- Job: spread the pressure of four wheel bolts over the thin disc of a bought aluminium rim on a field robot.
- Datum: the disc's outer face, on the wheel axis.
- The disc is 5 mm thick. Behind it lies a hub flange with four M10 threads, 10 mm deep, on a 110 mm circle.
- Bolts: M10 x 20 hexagon, 16 mm across flats.
- The hub's centring spigot, 59.9 mm in diameter, stands 1 mm proud of the datum. The axle nut sits inside that diameter.
- The rim's well leaves 226 mm of diameter free.
- Loads: 130 N m peak wheel torque and 500 N sideways, both carried by the clamped joint.
- Mud, water and fertiliser.
- Eight a year.

Only the areas under the bolt heads and the link between them do any work, so this is a flat four-armed plate, cut from 6061-T6, then tumbled. Eight a year justify no tool.

It is 4.76 mm thick. With the 5 mm disc, the bolt passes 9.8 mm and has 10.2 mm left, which fills the 10 mm thread.

Each arm is 28 mm wide and ends in a full radius. Around the 11 mm hole this leaves 8.5 mm of metal, and the bolt head sits wholly on the arm. The arms reach 138 mm across, well inside the rim's well.

A 96 mm disc joins them, with 6 mm fillets at the corners. Its 61 mm bore clears the proud spigot by 0.55 mm all round, so the plate lies flat on the rim. Four 9 mm holes lie between the arms on a 79 mm circle.

CAD program (CadQuery, mm):

```python
"""Wheel star. The origin lies on the wheel axis, 115 mm inboard of the disc's outer face; z runs outward."""

from math import hypot
import cadquery as cq

CLEARANCE = {3: 3.4, 4: 4.5, 5: 5.5, 6: 6.6, 8: 9, 10: 11}

WHEEL_OFFSET = 115
RIM_FACE = WHEEL_OFFSET - 5
RIM_T = 5
RIM_BORE = 60
WHEEL_PCD = 110  # 4 x 110 wheel pattern
STAR_T, STAR_ARM, STAR_D, STAR_HOLE, STAR_PCD = 4.76, 28, 96, 9, 79

# x and y run along the arms
plane = cq.Plane(origin=(0, 0, RIM_FACE + RIM_T), xDir=(1, 1, 0), normal=(0, 0, 1))

star = cq.Workplane(plane).circle(STAR_D / 2).extrude(STAR_T)
for angle in (0, 90):
    star = star.union(cq.Workplane(plane).slot2D(WHEEL_PCD + STAR_ARM, STAR_ARM, angle).extrude(STAR_T))

# the corners where the arms leave the disc
star = (
    star.edges("|Z")
    .filter(lambda e: abs(hypot(e.Center().x, e.Center().y) - STAR_D / 2) < 0.01)
    .fillet(6)
)

holes = (
    cq.Workplane(plane)
    .circle(RIM_BORE / 2 + 0.5)
    .polarArray(STAR_PCD / 2, 45, 360, 4)
    .circle(STAR_HOLE / 2)
    .polarArray(WHEEL_PCD / 2, 0, 360, 4)
    .circle(CLEARANCE[10] / 2)
    .extrude(STAR_T)
)

result = star.cut(holes)
```
